- Turning half of a contact-free seal at the rear of a horizontal motor spindle; 200 a year. Splashed grinding fluid must not pass it.
- Datum: front face of the spindle's locknut, positive toward the motor.
- It fills the column from 0 to 10, between the locknut (102 mm across) and an encoder ring. The nut clamps it with about 40 kN.
- The spindle under it is 80.02 mm from +2 forward, with a 72.6 mm groove before that.
- The fixed cover round it has a 104 mm bore from -2 to +9, with a 121 mm gutter from +2 to +5 that drains at the bottom.
- Up to 300 rpm; no rubbing allowed.

The ring both seals and passes the nut's force, so it is solid steel: C45 turned from tube and blackened. A bore of 80.1 mm slides over the seat and still centres it within a few hundredths.

Outside it is 103 mm. That leaves 0.5 mm to the cover all round, narrow enough to hold back splashes and wide enough never to touch.

Fluid that creeps along the rim must be thrown off before it reaches the second gap. A groove 2 mm wide and 2 mm deep, from +3 to +5, puts a sharp edge under the gutter. At 300 rpm the rim sees about 5 g, so drops leave at that edge and run to the drain. Under the groove 2,660 mm² of steel remains, and 40 kN puts 15 MPa on it.

CAD program (build123d, mm):

```python
"""Labyrinth ring."""

from build123d import *

EDGE = 0.5  # usual chamfer
COVER_SPIGOT_L = 10
MAZE_D = 104
MAZE_GAP = 0.5
MAZE_END_GAP = 1
GUTTER_AT = 4.5
SCALE_SEAT_D = 80
NUT_W = 18
NUT_AT = -17
MAZE_RING_D, MAZE_RING_BORE, MAZE_RING_AT = MAZE_D - 2 * MAZE_GAP, SCALE_SEAT_D + 0.1, NUT_AT + NUT_W
MAZE_RING_T = COVER_SPIGOT_L + MAZE_END_GAP - MAZE_RING_AT
THROWER = (MAZE_RING_D - 4, GUTTER_AT + 0.5 - MAZE_RING_AT, 2)  # a groove whose edge throws water into the gutter
MAZE_RING = ([(MAZE_RING_D, 0, EDGE), (MAZE_RING_D, MAZE_RING_T, EDGE)], [(MAZE_RING_BORE, 0, EDGE), (MAZE_RING_BORE, MAZE_RING_T, EDGE)])


def corners(outside, inside):
    """Both sides of a turned outline as (radius, z), with their chamfers laid in."""
    loop = [*outside, *reversed(inside)]
    sides = ([], [])
    for k, (d, z, *edge) in enumerate(loop):
        here = Vector(d / 2, z)
        neighbours = [Vector(p[0] / 2, p[1]) for p in (loop[k - 1], loop[(k + 1) % len(loop)])]
        points = [here + (n - here).normalized() * edge[0] for n in neighbours] if edge else [here]
        sides[k >= len(outside)].extend((round(p.X, 4), round(p.Y, 4)) for p in points)
    return sides[0], sides[1][::-1]


def section(outline, grooves=()):
    """Half section of a turned piece; grooves are (root diameter, middle, width)."""
    outside, inside = corners(*outline)
    with BuildSketch(Plane.XZ) as sketch:
        with BuildLine():
            Polyline(*outside, *reversed(inside), close=True)
        make_face()
        for root, z, width in grooves:
            with Locations((root / 2, z)):
                Rectangle(root, width, align=(Align.MIN, Align.CENTER), mode=Mode.SUBTRACT)
    return sketch.sketch


with BuildPart() as ring:
    revolve(section(MAZE_RING, [THROWER]), axis=Axis.Z)

result = ring.part
```
